The strip of pool floor between a cleaner's front and rear rollers needs wiping too, and this part touches it. It bolts under a bar that rocks 10.8° each way, 90 times a minute, about an axis 24.5 mm above the floor. The mounting face is 5 mm below the axis and 14 mm wide, with 3.5 mm screws on its centre line at 32 and 96 mm to each side of the middle. The bar sits in a tunnel 24.4 mm wide at its mouth, 2 mm below the axis. It mustn't scratch liner or tile, and may ask no more than 0.3 N m. Chlorinated water; one per machine, 20,000 a year.

Soft fingers wipe without scratching and bend past grit, so I mould the whole brush in plasticised PVC. There are no bristles to set.

A base 252 x 16 x 2.5 mm takes the four screws. Two rows of 41 fingers stand 5.8 mm either side of the centre line, on a 6 mm pitch. The second row is offset by 3 mm, so it wipes the gaps of the first.

The fingers are 17 mm long and just reach the floor at mid-stroke. Rocking sweeps them 2 x 24.5 x sin 10.8° = 9 mm and presses each row about 0.7 mm onto the floor in turn. They taper from 2.4 mm at the root to 1.2 at the tip, which makes the tip the softest part and lets them leave the mould. Their drag against the 0.3 N m is to be measured.

CAD program (CadQuery, mm):

```python
"""Brush."""

import math
import cadquery as cq

clear_d = 3.9
roller_z = 40
roller_d = 85
ride = roller_d / 2 - roller_z  # brush_z, the height of the rocking axis, counts from this far above the floor
brush_z = 22
brush_half = 126
brush_screws = [(x, 0) for x in (-96, -32, 32, 96)]


def slope(degrees):
    return math.tan(math.radians(degrees))


# Two rows of soft PVC fingers that reach the floor; the rocking bar wipes them through 9 mm, and presses each row 0.7 onto it in turn
fingers = [(x + 3 * (y > 0), y) for x in range(-brush_half + 4, brush_half - 6, 6) for y in (-5.8, 5.8)]
finger_length = brush_z + ride - 7.5
finger = cq.Solid.makeCone(
    1.2, 1.2 - finger_length * slope(2), finger_length, cq.Vector(0, 0, 0), cq.Vector(0, 0, -1)
)

brush = (
    cq.Workplane("XY", origin=(0, 0, -7.5))
    .rect(2 * brush_half, 16)
    .extrude(2.5)
    .edges("|Z")
    .fillet(3)
    .union(
        cq.Workplane("XY", origin=(0, 0, -7.5))
        .pushPoints(fingers)
        .eachpoint(lambda loc: finger.moved(loc), useLocalCoordinates=True)
    )
    .cut(
        cq.Workplane("XY", origin=(0, 0, -8))
        .pushPoints(brush_screws)
        .circle(clear_d / 2)
        .extrude(3)
    )
)

result = brush
```
